The front half of a robot's torso cover.

Heights are from the floor; x and y from the axis, front at −y.
- Rear half: meets it at y = 0. Both share one side outline: top at 1,046 mm, bottom at 338, 196 mm deep between 555 and 791.
- Flat side panels fill the open sides. Their inner faces are at x = ±162.5, their edges 38 mm inside the outline.
- On top: a 112 mm hand opening on the axis, and a 25 mm filler pipe at x = 92, y = 0.
- Below: 20 mm square legs at x = ±95, y = −60, with cables between them.
- A face unit sits at 942 mm; its circuit board, 156 × 66 mm, enters through the shell.
- Twin distance sensor at 834 mm: two 18 mm holes, 22 apart.

Brackets are bonded inside. Hands push with 50 N. White, wiped with disinfectant. 300 a year.

A shell 708 mm high and 196 mm deep would need a costly injection mould for 300 a year. I vacuum-form it from ABS, which bonds to brackets and takes paint.

The wall is 2.7 mm. The long edges are rounded and run out to x = ±166, just past the panels' faces, so the panels sit inside the rim. The crest turns down by 8° within 42 mm of the seam, which helps the shell off its tool. Trimming at y = −0.2 leaves a 0.4 mm gap to the other half.

The openings are cut afterwards. Half of the 112 mm hand opening and half of a 26 mm filler hole lie on the seam, so the shell comes on from the front without lifting out the pipe. A notch in the belly, 220 mm wide and 75 mm deep, clears the legs by 5 mm. The face window is a slot of 214 × 76 mm, which lets the board through.

The model, in CadQuery:

```python
"""Front shell."""

from math import asin, cos, radians, sin
import cadquery as cq

RANGER_PITCH = 22
RANGER_HOLE = 18
BODY_TOP, BODY_X = 1046, 166
CREST = ((300, 8), (160, 62), (434, 20))  # side outline from the top down: radius, degrees
BELLY_Z, BELLY_R, BELLY_TURN = 555, 260, 22
CROWN_R, EDGE_R, EDGE_X = 2000, 52, 120
SHELL_WALL = 2.7
SEAM = 0.4  # between the shells' trimmed edges
NOTCH_X, NOTCH_Y, NOTCH_Z, NOTCH_R = 110, 75, 375, 9  # way for legs and harness
FACE_Y = 204
FACE_Z = 942
FACE_WINDOW = (214, 76)
CHEST_Z = 834
MAST_HOLE = 112  # with the mast pulled out, a hand reaches air filter and atomizer through it
FILLER_X = 92
FILLER_D = 25


def rod(d, z0, z1, at=(0, 0)):
    return cq.Workplane("XY", origin=(*at, z0)).circle(d / 2).extrude(z1 - z0)


def side_arcs():
    """The torso's side outline, from top to bottom: centre, radius, first and last angle from upright."""
    arcs, y, z, a = [], 0, BODY_TOP, 0
    for r, turn in (*CREST, (BELLY_R, BELLY_TURN), (None, 90 - BELLY_TURN)):
        r, z = r or y / sin(radians(a)), BELLY_Z if a == 90 else z
        centre = (y - r * sin(radians(a)), z - r * cos(radians(a)))
        arcs.append((centre, r, a, a + turn))
        a += turn
        y, z = centre[0] + r * sin(radians(a)), centre[1] + r * cos(radians(a))
    return arcs


def side_line():
    at = lambda c, r, a: (c[0] + r * sin(radians(a)), c[1] + r * cos(radians(a)))
    line = cq.Workplane("YZ").moveTo(0, BODY_TOP)
    for centre, r, a, b in side_arcs():
        line = line.threePointArc(at(centre, r, (a + b) / 2), at(centre, r, b))
        if b == 90:
            line = line.lineTo(at(centre, r, b)[0], BELLY_Z)
    return line.wire()


def torso_wall():
    """The wall of the torso's half: a crowned section swept along the side outline."""
    a, e = asin(EDGE_X / (CROWN_R - EDGE_R)), radians(75)

    def edge(t, s, inset=0):
        r = EDGE_R - inset
        return (s * (EDGE_X + r * sin(t)), BODY_TOP - CROWN_R + (CROWN_R - EDGE_R) * cos(a) + r * cos(t))

    w = SHELL_WALL
    return (
        cq.Workplane("XZ")
        .moveTo(*edge(e, -1))
        .threePointArc(edge(e / 2, -1), edge(a, -1))
        .threePointArc((0, BODY_TOP), edge(a, 1))
        .threePointArc(edge(e / 2, 1), edge(e, 1))
        .lineTo(*edge(e, 1, w))
        .threePointArc(edge(e / 2, 1, w), edge(a, 1, w))
        .threePointArc((0, BODY_TOP - w), edge(a, -1, w))
        .threePointArc(edge(e / 2, -1, w), edge(e, -1, w))
        .close()
        .sweep(side_line(), transition="transformed")
    )


def on_shell(z, x=0):
    """A place on the back of the torso."""
    (y0, z0), r, _, _ = side_arcs()[2]
    lean = asin(max(z - z0, 0) / r)
    return cq.Plane((x, y0 + r * cos(lean), z), (-1, 0, 0), (0, cos(lean), sin(lean)))


RANGER_EYES = [(s * RANGER_PITCH / 2, 0) for s in (-1, 1)]


def half_shell(filler_x):
    room = (
        cq.Workplane("XY", origin=(0, SEAM / 2, 300))
        .box(2 * BODY_X, 300 - SEAM / 2, BODY_TOP + 10 - 300, centered=(True, False, False))
    )
    notch = (
        cq.Workplane("XY", origin=(0, 0, NOTCH_Z - 35))
        .box(2 * NOTCH_X, NOTCH_Y, 70, centered=(True, False, True))
        .edges("|Y")
        .fillet(NOTCH_R)
    )
    return (
        torso_wall()
        .intersect(room)
        .cut(notch)
        .cut(rod(MAST_HOLE, BODY_TOP - 12, BODY_TOP + 1))
        .cut(rod(FILLER_D + 1, BODY_TOP - 12, BODY_TOP + 1, (filler_x, 0)))
    )


def make_front_shell():
    """Built facing +y, like the rear shell."""
    window = cq.Workplane("XZ", origin=(0, 0, FACE_Z)).slot2D(*FACE_WINDOW).extrude(-FACE_Y)
    chest_holes = (
        cq.Workplane(on_shell(CHEST_Z))
        .pushPoints(RANGER_EYES)
        .circle(RANGER_HOLE / 2)
        .extrude(12, both=True)
    )
    return half_shell(-FILLER_X).cut(window).cut(chest_holes)


result = make_front_shell()
```
